A motor's round flange is screwed to the rear of an oil-filled gear housing. This part seals the joint. All sizes are measured from the common axis.

- Both faces are flat and 160 mm across, but a 0.6 mm chamfer on the flange's edge ends its flat at 158.8 mm.
- The flange's pilot, 110 mm in diameter, passes through the joint.
- Four M8 screws on a 130 mm circle, at 45° to the vertical, pull with 15 kN each.
- At the bottom, the housing's face has a slot 24 mm wide that reaches out to 74 mm from the axis. It lies below the oil level.
- The joint must seal midway between screws as well as beside them.
- Warm gear oil inside, hose water outside.
- One for each unit, 3,000 units a year.

Four screws give 60 kN. Spread over the full face from 110 to 160 mm, that is about 6 MPa on average, and less midway between screws. So I cut the area down: a rim only 7 mm wide, with a lug at each screw. The pressed area falls to about 4,000 mm² and the mean pressure rises to about 15 MPa.

The rim runs from 73 to 80 mm radius, so 6 mm of it still lies on iron outside the slot, and the flange presses 5.4 mm of that. The pressure there remains to be tested.

Each lug is 19 mm wide and ends 55.5 mm from the axis, 0.5 mm clear of the pilot. Its 9 mm hole hangs the gasket on the screws. Fillets of 3 mm at the lugs' roots keep the thin ring from tearing there when it is handled.

The sheet is jointing card, 0.5 mm thick, and the outline is die cut in one stroke.

The model, in OpenSCAD:

```openscad
// Flange gasket.

$fn = 360;

CLEAR = 9;  // M8
FLANGE_D = 160;
FLANGE_GASKET = 0.5;
// a narrow rim with a lug at each screw, so that four screws press it tight all round
GASKET_RIM = 7;
GASKET_LUG = 19;
GASKET_ROOT = 3;
BOLT_CIRCLE = 130;
BOLTS = [45, 135, 225, 315];

eps = 0.01;

module rim() {
    difference() {
        circle(d = FLANGE_D);
        circle(r = FLANGE_D / 2 - GASKET_RIM);
    }
}

// Lugs from the rim round the screws; the flange's pilot passes between their tips
module lugs() {
    intersection() {
        circle(d = FLANGE_D);
        for (a = BOLTS)
            rotate(a)
                hull() {
                    translate([BOLT_CIRCLE / 2, 0])
                        circle(d = GASKET_LUG);
                    translate([FLANGE_D / 2 + eps, 0])
                        square([2 * eps, GASKET_LUG], center = true);
                }
    }
}

module outline() {
    difference() {
        // Fillets where the lugs meet the rim
        offset(r = -GASKET_ROOT)
            offset(delta = GASKET_ROOT)
                union() {
                    rim();
                    lugs();
                }
        for (a = BOLTS)
            rotate(a)
                translate([BOLT_CIRCLE / 2, 0])
                    circle(d = CLEAR);
    }
}

linear_extrude(height = FLANGE_GASKET)
    outline();
```
